- Covers the seam where the upper and lower skins of a right-hand wing panel meet along the leading edge.
- The edge is 1,060 mm long. The chord falls from 320 mm at the root to 195 mm at the tip, so the nose grows sharper outward.
- Measured 8 mm behind the edge, the nose is 19 mm deep at the root and 15 mm at the tip.
- Both skins are ASA, 0.8 mm thick and painted outside, with a gap of about 0.2 mm between them.
- It meets rain, insects and grit at 125 km/h, and must not peel.
- It must disturb the airflow as little as possible.
- 40 a year.

The seam lies exactly where the air strikes, so it needs a cap that wraps round it, not a filler in the gap. ASA matches the skins: the same glue holds it and it grows with them in the sun. The band under the tape is masked when the skins are painted, because over paint the tape would hold no better than the paint does.

The nose changes shape along the span, so a bent strip would not lie down. The tape is formed over a copy of this panel's leading edge, which gives it the right section everywhere. A 0.1 mm glue line is allowed for inside.

It is 0.5 mm thick, and with the glue it leaves a step of 0.6 mm at each rear edge. Left square, that would be too much: about 14 mm round from the nose, at 125 km/h (34.7 m/s), the boundary layer is at most 5 × √(0.000015 × 0.014 / 34.7) = 0.0004 m, or 0.4 mm, thick, so the step would trip the flow. So once the glue is hard, the last 5 mm of each lap is sanded to a feather edge, flush with the skin, while masking tape guards the paint behind it. This is done on the wing, because the glue line has to be taken down with the tape; the model shows the tape as it is glued on, at its full thickness. It reaches 8 mm back on both skins, which gives each a glued lap on the curved nose. It stops 1 mm short of each end of the panel, clear of the wing joint and the tip.

The model, in build123d:

```python
"""Right edge tape."""

import math
from typing import NamedTuple
from build123d import *

SEAM = 0.09  # each skin stops this short of the plane where the two meet
BOND = 0.1  # glue line, here between the skins and the tape over them
ROOT_CHORD, TIP_CHORD, SWEEP = 320, 195, 38
CENTRE_HALF = 469
PANEL_LENGTH = 1060
SKIN = 0.8
SPAR_X = -96
TAPE_DEPTH, TAPE_T = 8, 0.5  # over the seam of the leading edge; as glued on, before the last 5 of each lap is sanded flush with the skin
PITOT_Y = -455
PITOT_D = 8
X, Y, Z = Vector(1, 0, 0), Vector(0, 1, 0), Vector(0, 0, 1)


def frame(origin, z=Z, x=X):
    """A place whose z points along z, and whose x lies as near to x as it can."""
    z, x = Vector(z).normalized(), Vector(x)
    x = Y if abs(x.normalized().dot(z)) > 0.999 else x
    return Location(Plane(Vector(origin), x_dir=x - z * x.dot(z), z_dir=z))


def spline(points):
    return Edge.make_spline(list(points), parameters=list(range(len(points))))


def lines(*points):
    return [Edge.make_line(a, b) for a, b in zip(points, points[1:])]


class Bore(NamedTuple):
    """A drilled hole; the place's z points out of the piece."""

    place: Location
    d: float
    depth: float = 4
    tapped: bool = False

    @property
    def room(self):
        return Solid.make_cylinder(self.d / 2, self.depth + 3, Plane(self.place * Pos(0, 0, -self.depth)))


def drill(bores):
    for bore in bores:
        add(bore.room, mode=Mode.SUBTRACT)


class Side(NamedTuple):
    """One side of an airfoil, in shares of the chord: a round nose that runs out into a straight line at flat."""

    sign: int
    nose: float
    slope: float
    flat: float
    tail: float

    def height(self, u):
        return self.tail + self.slope * (1 - u) + max(1 - u / self.flat, 0) ** 2 * (self.nose * math.sqrt(u) - self.tail - self.slope)

    def rise(self, u):
        return (self.height(u + 1e-9) - self.height(u)) / 1e-9


class Panel(NamedTuple):
    """A lifting surface: x forward from the root's leading edge, y along the span, z up from the chord plane."""

    root: float
    tip: float
    sweep: float
    start: float
    end: float
    upper: Side
    lower: Side

    def chord(self, y):
        return self.root + (self.tip - self.root) * y / self.end

    def x(self, u, y):
        return -self.sweep * y / self.end - u * self.chord(y)

    def share(self, x, y):
        return (self.x(0, y) - x) / self.chord(y)

    def z(self, side, x, y, inset=0):
        u = self.share(x, y)
        return side.sign * (SEAM + self.chord(y) * side.height(u) - inset * math.hypot(1, side.rise(u)))

    def middle(self, x, y):
        return (self.z(self.upper, x, y) + self.z(self.lower, x, y)) / 2

    def depth(self, x, y):
        return self.z(self.upper, x, y) - self.z(self.lower, x, y)

    def on(self, side, x, y, inset=0):
        return Vector(x, y, self.z(side, x, y, inset))

    def curve(self, side, y, inset=0, last=None, first=0, count=16):
        """Points of the curved part of one side, from the nose back."""
        out = []
        for k in range(count + 1):
            u = (math.sqrt(first) + (math.sqrt(last or side.flat) - math.sqrt(first)) * k / count) ** 2
            n = Vector(side.rise(u), 0, side.sign).normalized() if u else X
            out.append(self.on(side, self.x(u, y) - 1e-12, y) - n * inset)
        return out

    def spot(self, side, x, y):
        """A place on the skin, with z pointing outward."""
        here = self.on(side, x, y)
        return frame(here, (self.on(side, x + 0.1, y) - here).cross(self.on(side, x, y + 0.1) - here) * side.sign)

    def skin(self, side):
        wires = []
        for y in [self.end * k / 4 for k in range(5)] if self.sweep else [self.start]:
            outer, inner, tail, seam = self.curve(side, y), self.curve(side, y, SKIN)[::-1], self.x(1, y), side.sign * SEAM
            edge = lines(outer[-1], self.on(side, tail, y), (tail, y, seam), (tail + SKIN, y, seam), self.on(side, tail + SKIN, y, SKIN), inner[0])
            wires.append(Wire([spline(outer), *edge, spline(inner), *lines(inner[-1], outer[0])]))
        return Solid.make_loft(wires) if self.sweep else Solid.extrude(Face(wires[0]), Y * (self.end - self.start))

    def outline(self, y, rear, inset=SKIN + BOND):
        """The section from the nose back to x = rear, in a rib's own coordinates."""
        upper, lower = ([Vector(p.X, p.Z) for p in self.curve(side, y, inset)] for side in (self.upper, self.lower))
        back = [Vector(rear, self.z(side, rear, y, inset)) for side in (self.upper, self.lower)]
        return Face(Wire([spline(upper), *lines(upper[-1], *back, lower[-1]), spline(lower[::-1]), *lines(lower[0], upper[0])]))

    def cap_level(self, side, y, width):
        """The outer face of a spar cap."""
        return side.sign * min(abs(self.z(side, SPAR_X + k * width / 2, y, SKIN + BOND / 2)) for k in (-1, 0, 1))


WING_UPPER, WING_LOWER = Side(1, 0.19, 0.15, 0.72, 0.0045), Side(-1, 0.135, 0.058, 0.42, 0.0045)
CENTRE = Panel(ROOT_CHORD, ROOT_CHORD, 0, -CENTRE_HALF, CENTRE_HALF, WING_UPPER, WING_LOWER)
OUTER = Panel(ROOT_CHORD, TIP_CHORD, SWEEP, 0, PANEL_LENGTH, WING_UPPER, WING_LOWER)


def other_hand(shape, side):
    return shape if side > 0 else shape.mirror(Plane.XZ)


PITOT_BORE = Bore(frame((0, PITOT_Y, 0), X), PITOT_D + 0.2, 7)


def nose_line(panel, y, inset, depth):
    """Round the leading edge from the upper skin to the lower, in a frame whose y runs along that edge."""
    upper, lower = (panel.curve(side, y, inset, last=depth / panel.tip, count=7) for side in (panel.upper, panel.lower))
    return [Vector(p.X - panel.x(0, y), y, p.Z) for p in (*upper[:0:-1], (upper[0] + lower[0]) / 2, *lower[1:])]


panel = OUTER
hand = -1

wires = []
for y in (panel.start + 1, panel.end - 1):
    inner, outer = nose_line(panel, y, -BOND, TAPE_DEPTH + 3), nose_line(panel, y, -BOND - TAPE_T, TAPE_DEPTH + 3)[::-1]
    wires.append(Wire([spline(inner), *lines(inner[-1], outer[0]), spline(outer), *lines(outer[-1], inner[0])]))
with BuildPart() as tape:
    add(other_hand(Solid.make_loft(wires, ruled=True), hand))
    split(bisect_by=Plane.YZ.offset(-TAPE_DEPTH))
    drill([PITOT_BORE] * (panel is CENTRE))

result = tape.part
```
